The main conduit of a welding robot ends at the elbow, where its wires turn inward along the joint's axis. This part closes the arm's opening there and holds the conduit's end.
- Arm: machined face 150 mm across, opening 122 mm, four M4 threads 10 mm deep on a 136 mm circle.
- Conduit fitting: M32 × 1.5, on the opening's axis, with a 9 mm threaded stub and a hexagon of 41 mm across flats. There is no space for a nut inside, and the stub must not reach in among the wires.
- Load: the pull of a 28 mm conduit in a free bow, knocks, and the tightening of the fitting.
- Dust and weld spatter.
- 100 a year.

With no room for a nut, the cap itself must hold the M32 thread. That decides for metal, because a fine thread in plastic would wear with each tightening. Aluminium 6061-T6 is light, and the shape is round, so I turn it from a sawn disc.

The middle is 10 mm thick. It takes all six turns of the fitting's 9 mm stub and hides its end. The flat top is 60 mm across, enough for the fitting's hexagon, which measures 47 mm over its corners.

From there a cone runs down to a 4 mm rim, 150 mm across like the arm's face. The rim's flat part is 15 mm wide and takes the four screw heads. Its flat underside seats metal on metal on the machined face, which keeps out dust and spatter without a gasket that could settle under the conduit's pull. The outside is painted.

The model, in FreeCAD:

```python
"""Elbow cap."""

import math
import FreeCAD as App
import Part
from FreeCAD import Vector

CLEARANCE = {4: 4.5}
LEAD = 0.5


def polar(r, angle):
    return r * math.cos(math.radians(angle)), r * math.sin(math.radians(angle))


def ring(pcd, count, start=0):
    return [polar(pcd / 2, start + 360 * k / count) for k in range(count)]


GLAND = 32
OPENING = 122
PAD = 75
CAP_RIM = 7  # a cap's seat runs so far to each side of its screws
CAP_SEAT = 4  # what is left of a cover under its screws
ELBOW_CAP = 10
ELBOW_CAP_SECTION = [
    (0, 0),
    (PAD - LEAD, 0),
    (PAD, LEAD),
    (PAD, CAP_SEAT - LEAD),
    (PAD - LEAD, CAP_SEAT),
    (60, CAP_SEAT),
    (30, ELBOW_CAP),
    (0, ELBOW_CAP),
]
ELBOW_CAP_HOLES = ring(OPENING + 2 * CAP_RIM, 4, 45)


def spin(outline):
    """Revolves a half section (r, z) about the Z axis."""
    points = [Vector(r, 0, z) for r, z in outline]
    face = Part.Face(Part.makePolygon(points + points[:1]))
    return face.revolve(Vector(0, 0, 0), Vector(0, 0, 1), 360)


def turned(outline, *holes):
    """A turned piece with its drilled holes."""
    piece = spin(outline)
    for hole in holes:
        piece = piece.cut(hole)
    return piece


gland_thread = Part.makeCylinder(GLAND / 2, ELBOW_CAP + 2, Vector(0, 0, -1))
screw_holes = [Part.makeCylinder(CLEARANCE[4] / 2, CAP_SEAT + 2, Vector(x, y, -1)) for x, y in ELBOW_CAP_HOLES]

result = turned(ELBOW_CAP_SECTION, gland_thread, *screw_holes)
Part.show(result)
```
